The moulded nylon blades of a drone's clockwise rotors need a core that carries their pull into the pivot. Datum: the pivot; x along the blade, z up.

- It turns on a 12 mm steel bush, between washers 14 mm apart.
- It must stay inside the blade, except at the pivot's faces and bore. The blade's root is 34 mm round.

| x | leading edge y, z | trailing edge y, z | thickness |
|---|---|---|---|
| 20 | -17.1, 0 | 17, 0 | 13 |
| 40 | -20, 2 | 20, -3 | 11.5 |
| 65 | -28, 6 | 34, -12 | 9 |
| 95 | -34, 9 | 46, -20 | 7.2 |
| 130 | -34, 11 | 50, -22 | 6.4 |

- At 3,000 rpm the blade pulls with 5.6 kN and bends the root up or down with 18 N m.
- Keep shear in the nylon near 20 MPa.
- The blade swings on the bush for its whole life, in dust and spray.
- 1,200 a year.

The blade twists, and a core inside it has to twist too. Forging gives that form in 7075-T6 without cutting it from thick stock. Only the eye's faces, its bore and the holes are machined.

The eye is 23 mm across and 14 mm thick, bored to 12.1 mm before hard anodising, which gives the bush a hard surface to run on. From it a tang follows the blade's camber to 108 mm from the pivot, thinning from 6 to 3 mm so that nylon covers both faces.

Where the tang leaves the eye, it is about 24.5 x 6 mm, with its forging draft already taken off. There, without the nylon's help, the pull gives 38 MPa and the bending about 122, together 160 MPa. At the first holes the tang is thinner, and the nylon round it has to share the bending. Fatigue has to be tested.

Nylon doesn't bond reliably to metal, so it flows through seven 5 mm holes. Sheared at both faces, these plugs carry 5,600 / (14 x 19.6) = 20 MPa. The holes are spread along the tang, so they don't all weaken one section.

The model, in FreeCAD:

```python
"""Clockwise root insert."""

import math

import FreeCAD as App
import Part
from FreeCAD import Vector

ROOT_T = 14
PIVOT_D = 12
EYE_D = PIVOT_D + 0.1
BLADE = [
    (-20, 16.5, 0, -16.5, 0, 13, 8), (0, 16.5, 0, -16.5, 0, 13, 8), (20, 17.1, 0, -17, 0, 13, 8), (40, 20, 2, -20, -3, 11.5, 5), (65, 28, 6, -34, -12, 9, 2.2),
    (95, 34, 9, -46, -20, 7.2, 1.4), (130, 34, 11, -50, -22, 6.4, 1.2), (175, 30, 11, -49, -19, 6, 1.2), (235, 26, 11, -45, -12, 5.6, 1.2),
    (305, 23, 11, -41, -6, 5.2, 1.2), (375, 23, 11, -36, -1, 4.7, 1.2), (440, 23, 11, -32, 3, 4.2, 1.2), (490, 20, 11, -32, 5, 3.6, 1.2),
    (530, 9, 11, -33, 7, 3, 1.2), (555, -7, 10.5, -34, 8, 2.4, 1.2), (570, -22, 10, -35, 9, 1.8, 1.2)]
TANG_T = (6, 6, 6, 4.6, 3.2, 3, 3)
TANG_PLAN = [(0, 12.5), (22, 13, 30), (58, 20, 30), (108, 17, 6), (108, 2, 6), (58, -20, 12), (22, -13, 30), (0, -12.5)]
EYE_OUT_D, EYE_FLANGE_D, EYE_STOCK, FORGE_DRAFT = 23, 28, 1, 3
KEY_D, KEYS = 5, [(40, -6), (40, 6), (55, -8), (55, 8), (70, -4), (70, 10), (88, 8)]
SIDES = (1, -1)


def outline(points, inset=0):
    """A polygon; a third number rounds that corner. An inset moves the sides of a clockwise polygon inward."""
    corners = []
    for before, point, after in zip(points[-1:] + points[:-1], points, points[1:] + points[:1]):
        corner = Vector(point[0], point[1], 0)
        u = (Vector(before[0], before[1], 0) - corner).normalize()
        v = (Vector(after[0], after[1], 0) - corner).normalize()
        half = u.getAngle(v) / 2
        bisector = (u + v).normalize()
        shift = math.copysign(inset, u.cross(v).z)  # a hollow corner moves the other way
        corner = corner + bisector * (shift / math.sin(half))
        if len(point) > 2:
            r = point[2] - shift
            reach = r / math.tan(half)
            corners.append([corner + u * reach, corner + bisector * (r / math.sin(half) - r), corner + v * reach])
        else:
            corners.append([corner])
    edges = []
    for corner, following in zip(corners, corners[1:] + corners[:1]):
        if len(corner) == 3:
            edges.append(Part.Arc(*corner).toShape())
        edges.append(Part.makeLine(corner[-1], following[0]))
    return Part.Wire(edges)


def slab(points, start, end, draft=0):
    """Extrudes clockwise corner points along Z; with draft it narrows toward the end."""
    bottom = outline(points).translated(Vector(0, 0, start))
    top = outline(points, abs(end - start) * math.tan(math.radians(draft))).translated(Vector(0, 0, end))
    return Part.makeLoft([bottom, top], True, True)


def turned(points):
    """Revolves (radius, height) corners about Z."""
    profile = outline(points).rotated(Vector(0, 0, 0), Vector(1, 0, 0), 90)
    return Part.Face(profile).revolve(Vector(0, 0, 0), Vector(0, 0, 1), 360)


def blade_curve(station, side):
    """Points from the leading to the trailing edge: the upper face (1), the lower (-1) or the camber line (0)."""
    x, y0, z0, y1, z1, thick, land = station
    foil = min(max((x - 20) / 75, 0), 1)  # the flat, blunt shank becomes an aerofoil
    points = []
    for t in (0, 0.04, 0.12, 0.28, 0.5, 0.72, 0.88, 0.96, 1):
        full = (1 - foil) * (1 - abs(2 * t - 1) ** 4) + foil * 2.6 * math.sqrt(t) * (1 - t)
        camber = foil * 0.14 * (y0 - y1) * t * (1 - t)
        points.append(Vector(x, y0 + (y1 - y0) * t, z0 + (z1 - z0) * t + camber + side * (land + (thick - land) * full) / 2))
    return points


def spline(points):
    curve = Part.BSplineCurve()
    curve.interpolate(points)
    return curve.toShape()


def camber_band(station, thick):
    upper, lower = ([p + Vector(0, 0, s * thick / 2) for p in blade_curve(station, 0)[::s]] for s in SIDES)
    return Part.Wire([spline(upper), Part.makeLine(upper[-1], lower[0]), spline(lower), Part.makeLine(lower[-1], upper[0])])


def insert_forging(stock=EYE_STOCK):
    """The eye, and a tang that follows the blade's twist. The dies part along the tang's lower face."""
    r, f, t, h, lean = EYE_OUT_D / 2, EYE_FLANGE_D / 2, TANG_T[0] / 2, ROOT_T / 2 + stock, math.tan(math.radians(FORGE_DRAFT))
    face = r - (h - t) * lean
    bands = [camber_band(station, thick) for station, thick in zip(BLADE, TANG_T)]
    tang = Part.makeLoft(bands, True, False, False, 8)
    tang = tang.common(slab(TANG_PLAN, -10, 10, draft=FORGE_DRAFT))
    eye = turned([(0, -h), (face, -h), (r, -t - 0.3, 2), (f, -t - 0.3), (f - 2 * t * lean, t + 0.3), (r, t + 0.3, 2), (face, h), (0, h)])
    return tang.fuse(eye).removeSplitter()


def make_anticlockwise_root_insert():
    """The blade is moulded round its eye and through its key holes. At 3000 rpm the tang takes 5.6 kN and 18 N m of flap with 160 MPa where it leaves the eye, the keys the pull with 20 MPa of shear."""
    root_insert = insert_forging()
    for s in SIDES:
        root_insert = root_insert.cut(Part.makeCylinder(EYE_FLANGE_D / 2, ROOT_T / 2, Vector(0, 0, s * ROOT_T / 2), Vector(0, 0, s)))
    for x, y, d in [(0, 0, EYE_D)] + [(x, y, KEY_D) for x, y in KEYS]:
        root_insert = root_insert.cut(Part.makeCylinder(d / 2, ROOT_T + 1, Vector(x, y, -ROOT_T / 2 - 0.5)))
    return root_insert.removeSplitter()


result = make_anticlockwise_root_insert().mirror(Vector(0, 0, 0), Vector(0, 1, 0))
Part.show(result)
```
